- End piece of an outdoor drop-out fuse tube. It joins the tube to a folding toggle and takes the blow when the falling tube meets its stop.
- Positions (x, z) in mm from the hinge axis, tube closed: x toward the tube's open end, z toward the tube.
- Tube: 26 outside, 3 glass wall over a liner that must stay whole; axis z = 35, end x = −12.
- Toggle: 8 pin at (−31, 11), knee 20 wide. Its heel supports this part at z = 7, x = −21 to −15. Folding must stop at 50°, on a toggle flat 7 from the pin's axis.
- Catch: two hooks, each 1.5 thick, 21 over their outsides; underside from (−7, 13.3) to (−10.9, 12.6), holds 53 N, swings off about the hinge axis toward +x.
- Stop face: x = −14, z = 49.2 to 53, 10 wide; about 115 Nm, untested.
- Rain, salt, no oiling.
- 3,000 a year; tooling repaid in two.

Socket, pin lugs, tooth and striker must hold their places to each other, so they are one investment casting. The wax die is spread over 6,000 pieces. Aluminium bronze doesn't rust and turns on the pin without oil. Only the pin and rivet holes are drilled, and the pin hole is reamed.

- **Socket:** 39 long and 26.3 in bore, which leaves 0.15 all round for glue. A 4 mm rivet crosses 13.5 off the axis. It bites 1.5 into the 3 mm glass wall and misses the liner.
- **Lugs:** 5 thick and 20.6 apart, so the knee has 0.3 a side.
- **Tooth:** it stands on the heel, with 0.3 play under the catch. Its top slopes 10°. The catch leaves at 28° or steeper, so the tooth's thrust pushes it off.
- **Striker:** 115 Nm / 0.051 m = 2.25 kN. On 10 × 3.8 mm that is 59 MPa. It squares off the ferrule's rounded rim there.
- **Pad:** a flat 7 from the pin's axis stops the fold.

CAD program (CadQuery, mm):

```python
"""Lower ferrule. The origin is on the tube's axis, at the end where the tube enters; the hinge axis lies at x = 53, z = -35."""

from math import radians, tan
import cadquery as cq

TUBE_Z, TUBE_D = 656, 26
GLUE = 0.15
FERRULE_D = 32
LOWER_X = 383
LOWER_L = 39
KEY_D = 4
KEY_HOLE = 4.1
KEY_GRIP = 27
KEY_Z = 13.5
LOWER_KEY = 30
KNEE_D = 8
HINGE_X = 436
HINGE_Z = 621
KNEE = (-31, 11)
KNEE_PAD = 7
LUG_IN = 10.3
LUG_T = 5
LUG_R = 7
LUG_OUT = LUG_IN + LUG_T
HEEL_Z = 7
TOOTH_X = -7
CATCH_Z = 13.3
CATCH_SLOPE = 10
MUZZLE, STRIKER_W, STRIKER_Z = LOWER_X + LOWER_L - HINGE_X, 10, (49.2, 53)  # from the hinge axis: x of the ferrule's end; the striker's width; z of the face that meets the stop
FLIPPER_W = 21

cast = False

r, key = FERRULE_D / 2, (LOWER_KEY, KEY_Z)
hinge = cq.Plane.named("XZ", origin=(HINGE_X - LOWER_X, 0, HINGE_Z - TUBE_Z))
corner = (TOOTH_X, CATCH_Z - 0.3)
catch_end = (MUZZLE - 0.5, corner[1] + (MUZZLE - 0.5 - TOOTH_X) * tan(radians(CATCH_SLOPE)))

ferrule = cq.Workplane("YZ").circle(r).extrude(LOWER_L).edges("%CIRCLE").fillet(1)

# pad that stops the folding toggle
pad = (
    cq.Workplane(hinge)
    .polyline([(-49, 28), (-49, KNEE[1] + KNEE_PAD), (KNEE[0] + LUG_R, KNEE[1] + KNEE_PAD), (KNEE[0] + LUG_R, 28)])
    .close()
    .extrude(LUG_IN, both=True)
    .edges("<X and <Z")
    .fillet(1)
)
ferrule = ferrule.union(pad)

# lugs of the toggle pin
for y in (LUG_IN, -LUG_OUT):
    lug = (
        cq.Workplane(hinge)
        .workplane(offset=y)
        .center(KNEE[0], KNEE[1] + 10)
        .slot2D(20 + 2 * LUG_R, 2 * LUG_R, 90)
        .extrude(LUG_T)
    )
    ferrule = ferrule.union(lug)

# tooth: stands on the toggle's heel, and the catch's two hooks hold it there
tooth = (
    cq.Workplane(hinge)
    .polyline([(MUZZLE - 5.5, 26), (MUZZLE - 5.5, HEEL_Z), (TOOTH_X, HEEL_Z), corner, catch_end, (MUZZLE - 0.5, 26)])
    .close()
    .extrude(FLIPPER_W / 2, both=True)
    .edges("|Y and <Z")
    .fillet(1)
    .edges("|Y")
    .edges(cq.selectors.NearestToPointSelector(hinge.toWorldCoords(catch_end).toTuple()))
    .fillet(1)
)
ferrule = ferrule.union(tooth)

# striker
striker = (
    cq.Workplane(hinge)
    .polyline([(MUZZLE - 8, 45), (MUZZLE, 45), (MUZZLE, STRIKER_Z[1]), (MUZZLE - 8, STRIKER_Z[1])])
    .close()
    .extrude(STRIKER_W / 2, both=True)
    .edges("<X and >Z")
    .fillet(1)
)
ferrule = ferrule.union(striker)

ferrule = ferrule.union(cq.Workplane("XZ").moveTo(*key).circle(KEY_D).extrude(KEY_GRIP / 2, both=True))
ferrule = ferrule.cut(cq.Workplane("YZ").circle(TUBE_D / 2 + GLUE).extrude(LOWER_L))
if not cast:
    ferrule = ferrule.cut(cq.Workplane(hinge).moveTo(*KNEE).circle(KNEE_D / 2).extrude(FERRULE_D, both=True))
    ferrule = ferrule.cut(cq.Workplane("XZ").moveTo(*key).circle(KEY_HOLE / 2).extrude(FERRULE_D, both=True))

result = ferrule
```
